Three keys on the front of an electronic pipette, for down, select and up, are wanted as one part, 10,000 a year. Depths are from the outer face of the housing's 2 mm wall, which has an oval opening of 49.2 x 17.6 mm: an oval circuit board, 48 x 16 mm and 1 mm thick, lies with its face at 3.2 mm and has open contact pads at the centre and 16.5 mm each side, which a key must bridge when pressed; a 52 x 20 mm clamp plate backs the board at 4.2 mm, and screw bosses leave 20.5 mm across behind the wall. A press should take 2 to 4 N, each key must return by itself, and drips and 70% ethanol must not get past the opening.

Keys, return springs and gasket can be one piece if it is elastic, so the pad is pressed from silicone, which also stands ethanol.

A 52 x 20 mm flange lies behind the wall. It is 2.5 mm thick in a gap of 4.2 − 2 = 2.2 mm, so the clamp squeezes it by 0.3 mm and it seals the opening. A recess in its back holds the board.

Each key hangs on a web 0.5 mm thick, which bends when pressed and lifts the key again. The keys themselves are thick, so the travel comes from the web. Their 4 mm feet stand 0.8 mm above the board and are printed with carbon ink to bridge the pads. The force is to be tested, above all on the middle key: the raised ring round it stands on the outer 0.7 mm of its 1.8 mm web and makes that part up to 0.9 mm thick, so this key presses harder. If it takes over 4 N, the ring must move out off the web, from 12 to 13.4 mm across its centre line.

The board shuts the hollow under each key. A channel 1.2 mm wide and 0.5 mm deep joins the three for the air.

The middle key is 9 mm across, the others 6.4 mm.

The part in CadQuery (millimetres):

```python
"""Keypad."""

import cadquery as cq

WALL = 2
PAD, PAD_FLANGE, KEY_BOARD = (24.5, 8.7), (26, 10), (24, 8)  # half axes
KEY_AT = {"down": (-16.5, 3.2), "select": (0, 4.5), "up": (16.5, 3.2)}  # place and radius
PAD_BACK, KEY_TRAVEL, WEB, PAD_SQUEEZE, THIN_BOARD = -3.2, 0.8, 1.8, 0.3, 1


def turned(*profile):
    """A round piece from its (radius, height) corners."""
    return cq.Workplane("XZ").polyline(profile).close().revolve(360, (0, 0, 0), (0, 1, 0))


pad = (
    cq.Workplane("XY", origin=(0, 0, PAD_BACK - THIN_BOARD))
    .ellipse(*PAD_FLANGE)
    .extrude(THIN_BOARD - PAD_BACK - WALL + PAD_SQUEEZE)
)
pad = pad.union(cq.Workplane("XY").ellipse(*PAD).extrude(-WALL))

# raised band round the keys
band = cq.Workplane("XY").rect(33, 5.5).extrude(0.3)
for u, r in KEY_AT.values():
    band = band.union(cq.Workplane("XY").center(u, 0).circle(r + WEB + 0.2).extrude(0.3))
pad = pad.union(band)

pad = pad.cut(cq.Workplane("XY", origin=(0, 0, PAD_BACK)).ellipse(*KEY_BOARD).extrude(-2))

# an air channel from key to key
pad = pad.cut(cq.Workplane("XY", origin=(0, 0, PAD_BACK)).box(2 * KEY_AT["up"][0], 1.2, 1))

# a ring round the middle key
ring = cq.Solid.makeTorus(KEY_AT["select"][1] + WEB - 0.3, 0.4, cq.Vector(0, 0, 0.3), cq.Vector(0, 0, 1))
pad = pad.union(cq.Workplane(obj=ring))

for u, r in KEY_AT.values():
    pad = pad.cut(cq.Workplane("XY", origin=(u, 0, -0.2)).circle(r + WEB).extrude(-4))
    key = turned((0, PAD_BACK + KEY_TRAVEL), (2, PAD_BACK + KEY_TRAVEL), (r, -1), (r, 0.7), (r - 0.6, 1.2), (0, 1.4))
    pad = pad.union(key.translate((u, 0, 0)))

result = pad
```
